One ring a year closes the front of a flooded submarine's welded nose frame and holds the rolled nose skins and the domed nose cap flush with a hull 1,270 mm square with 320 mm corners. Forward from the ring's aft face, the 4 mm skins end at 29 mm, with 20 M6 screws at 13 mm; the 3.7 mm cap starts at 31 mm, with 20 M6 screws at 47 mm on sleeves 7 mm long, rounds off from 15 mm on a 315 mm radius, and shrinks inward at depth by up to 2.3 mm a side and 2.8 mm at the corners. Two 20 mm frame plates, their inner faces 260 mm each side of the centreline, run 40 mm into the ring and end 574.9 mm above and below it, and the flow at 6 knots pushes the cap aft with at most 7.5 kN.

The ring joins a welded frame and lives in sea water, so it is 5052, routed from plate to 60 mm thick. No mould is needed for one piece.

Its outside has two levels. The first 22 mm lie 4.1 mm under the hull's surface and seat the 4 mm skins. Beyond that the ring drops to at least 6.8 mm under the surface. Less the cap's 3.7 mm wall, that leaves some 3.1 mm for the shrinkage of 2.3 mm at the sides and 2.8 mm at the corners, where it clears by only 0.3 mm. From 38 mm on it is bevelled, because the cap is already rounding off there.

The opening is 1,150 mm square, so the frame plates just slip in and can be welded. About 50 mm of metal remains at the thinnest place, ample for threads 14 and 15 mm deep. The flow puts about 7,500 / 20 = 375 N on each cap screw. The skins' holes are drilled through the skins after welding, so that they match.

CAD program (CadQuery, mm):

```python
"""Bow ring."""

import math
import cadquery as cq

HALF, CORNER = 635, 320  # the parallel body: half width and corner radius
SKIN = 4  # aluminium skins
X_JOINTS = (2445, 4025)
X_MID = sum(X_JOINTS) / 2
X_CAP, X_NOSE, NOSE_EDGE = 5170, 5470, 315
LAND = SKIN + 0.1  # depth of the rebate that the skins lie in
FRAME_T = 60
BOW_RING_DEPTH = 60
X_BOW_RING = X_CAP - FRAME_T / 2
STRAP_ROW = 17
PITCH = {3: 0.5, 4: 0.7, 5: 0.8, 6: 1, 8: 1.25, 10: 1.5, 12: 1.75, 16: 2, 20: 2.5, 24: 3}
CAP_SLEEVE, CAP_LAND = (8, 7), 6.8  # at depth the nose cap shrinks and slides under the flat heads of its screws, which stand on sleeves: its ring lies this deep, and leaves it 3 a side to shrink
SIDES = (-1, 1)  # starboard, port


def raised(places, by):
    return [place * cq.Location((0, 0, by)) for place in places]


def tapped(places, size, thread):
    """Cutters for blind holes, drilled three pitches deeper than the thread."""
    pitch = PITCH[size]
    r, depth = (size - pitch) / 2, thread + 3 * pitch
    cutter = (
        cq.Workplane("XZ")
        .polyline([(0, 1.5), (size / 2, 1.5), (size / 2, -thread), (r, -thread), (r, -depth), (0, -depth)])
        .close()
        .revolve(360, (0, 0), (0, 1))
        .val()
    )
    return cq.Compound.makeCompound([cutter.moved(place) for place in places])


def section(x, inset=0):
    """Half width and corner radius at x, that far under the surface."""
    drop = inset
    if x > X_NOSE - NOSE_EDGE:
        drop = NOSE_EDGE - math.sqrt((NOSE_EDGE - inset) ** 2 - (x - X_NOSE + NOSE_EDGE) ** 2)
    return HALF - drop, CORNER - drop


def square(half, corner):
    points = [(-half, -half), (half, -half), (half, half), (-half, half), (-half, -half)]
    return cq.Sketch().polygon(points).vertices().fillet(corner)


def girth(x):
    """Along the surface from the middle of a side to the middle of a corner."""
    half, corner = section(x)
    return half - corner + corner * math.pi / 4


def skin_point(x, s):
    """On the top quarter, s along the girth to port. In the ring's frame: x to port, y up, z forward."""
    half, corner = section(x)
    flat = half - corner
    angle = max(abs(s) - flat, 0) / corner
    across = math.copysign(min(abs(s), flat) + corner * math.sin(angle), s)
    return cq.Vector(across, flat + corner * math.cos(angle), x - X_BOW_RING)


def on_skin(x, s):
    along = skin_point(x + 0.5, s) - skin_point(x - 0.5, s)
    across = skin_point(x, s + 0.5) - skin_point(x, s - 0.5)
    return cq.Location(cq.Plane(skin_point(x, s), along, along.cross(across)))


QUARTERS = TOP, STARBOARD, BOTTOM, PORT = [
    cq.Location((0, 0, 0), (0, 0, 1), turn) for turn in (0, 90, 180, 270)
]


def skin_row(x, girths, quarters=QUARTERS):
    return [quarter * on_skin(x, s) for quarter in quarters for s in girths]


def both(*values):
    return [side * v for v in values for side in SIDES]


BOW_ROW = [*both(210, 410), girth(X_MID)]
BILGE_ROW = [*both(360, 460), girth(X_MID)]  # the nose cap's flat heads keep off the belly that the hull lies on
BOW_RING_SCREWS = skin_row(X_CAP - STRAP_ROW, BOW_ROW)
NOSE_CAP_SCREWS = skin_row(X_CAP + STRAP_ROW, BOW_ROW, [TOP, STARBOARD, PORT]) + skin_row(X_CAP + STRAP_ROW, BILGE_ROW, [BOTTOM])
SKIN_THREAD = 14


def ring_line(inset):
    return square(HALF - inset, CORNER - inset)


BOW_RING_SEAT, BOW_RING_BEVEL = 22, 38  # the nose skins lie on this much of the ring; the rest is rebated under the cap, and bevelled from here
BOW_RING_LAND = [(z, *section(X_BOW_RING + max(z, BOW_RING_BEVEL), CAP_LAND)) for z in (0, BOW_RING_BEVEL, FRAME_T)]

land = [square(half, corner).moved(cq.Location((0, 0, z))) for z, half, corner in BOW_RING_LAND]
seat = cq.Workplane("XY").placeSketch(ring_line(LAND)).extrude(BOW_RING_SEAT)
window = cq.Workplane("XY").placeSketch(ring_line(BOW_RING_DEPTH)).extrude(FRAME_T)

ring = (
    cq.Workplane("XY")
    .placeSketch(*land)
    .loft(ruled=True)
    .union(seat)
    .cut(window)
    .cut(tapped(raised(BOW_RING_SCREWS, -LAND), 6, SKIN_THREAD))
    .cut(tapped(raised(NOSE_CAP_SCREWS, -CAP_SLEEVE[1]), 6, SKIN_THREAD + 1))
)

result = ring
```
